A fork has two fingers that are set by hand to the width of the work. We need the plate across the front that ties both to their carrier.

Coordinates: X across from the fork's centreline, Y up from its axis; all mating faces are flush in one plane. The carrier has M5 threads at (±20, 19). Each finger has one M5 thread at Y 5, which moves from X 28 inward to X 24, mirrored on the other side. All four screws carry washers 12 mm across. The two finger screws are slackened at each width change, about weekly, while the plate stays on.

The finger roots hang from the carrier's face at Y 13. If a plate jams, the puller drags one finger forward with 25 N at Y -32.5. Below Y -0.5 the room between the fingers is taken by a clamp block. Stay within X ±40 and under Y 30.

Indoor use, 2,000 a year.

The plate is clamped and slackened for years under the same washers, so I make it in mild steel, milled and nickel plated.

A jam drags a finger with 25 N, 45.5 mm below the face it hangs from. If the finger levers about that face, it presses on the plate with 25 x 45.5 / 8 = 142 N at the front screw, 8 mm below. The plate carries this over 14 mm up to the carrier's screws. Half its width, less a hole, is 32 mm; at 5 mm thick the stress is about 15 MPa.

The upper holes are plain, 5.5 mm. The lower ones are slots of the same width with centres 4 mm apart, which give each finger its full travel without taking the plate off.

It is 75 mm wide and 25.5 mm high, from Y 0 up. That stops 0.5 mm above the clamp block and backs the upper washers fully. The lower washers overhang the edge by 1 mm. The top corners are chamfered 2 mm.

CAD program (build123d, mm):

```python
"""Front plate."""

from build123d import *

CLEAR = {2.5: 2.9, 3: 3.4, 4: 4.3, 5: 5.5}
SIDES = (1, -1)
FINGER_TRAVEL = 4
FRONT_W, FRONT_H, FRONT_T, FRONT_CHAMFER = 75, 25.5, 5, 2
FRONT_UPPER, FRONT_LOWER = (20, 19), (28, 5)


def channels(paths, width, z=0):
    """Round-ended tracks along lines of points."""
    with BuildSketch(Plane.XY.offset(z)) as sketch:
        for path in paths:
            for a, b in zip(path, path[1:]):
                SlotCenterPoint((Vector(a) + Vector(b)) / 2, b, width)
    return sketch.sketch


def setting_slot(x):
    """Centres of a slot that lets a finger's screw move inward from x."""
    return x, x - FINGER_TRAVEL


with BuildPart() as plate:
    with BuildSketch() as face:
        Rectangle(FRONT_W, FRONT_H, align=(Align.CENTER, Align.MIN))
        chamfer(face.vertices().group_by(Axis.Y)[-1], FRONT_CHAMFER)
        with Locations(*[(s * FRONT_UPPER[0], FRONT_UPPER[1]) for s in SIDES]):
            Circle(CLEAR[5] / 2, mode=Mode.SUBTRACT)
        add(channels([[(s * x, FRONT_LOWER[1]) for x in setting_slot(FRONT_LOWER[0])] for s in SIDES], CLEAR[5]), mode=Mode.SUBTRACT)
    extrude(amount=FRONT_T)

result = plate.part
```
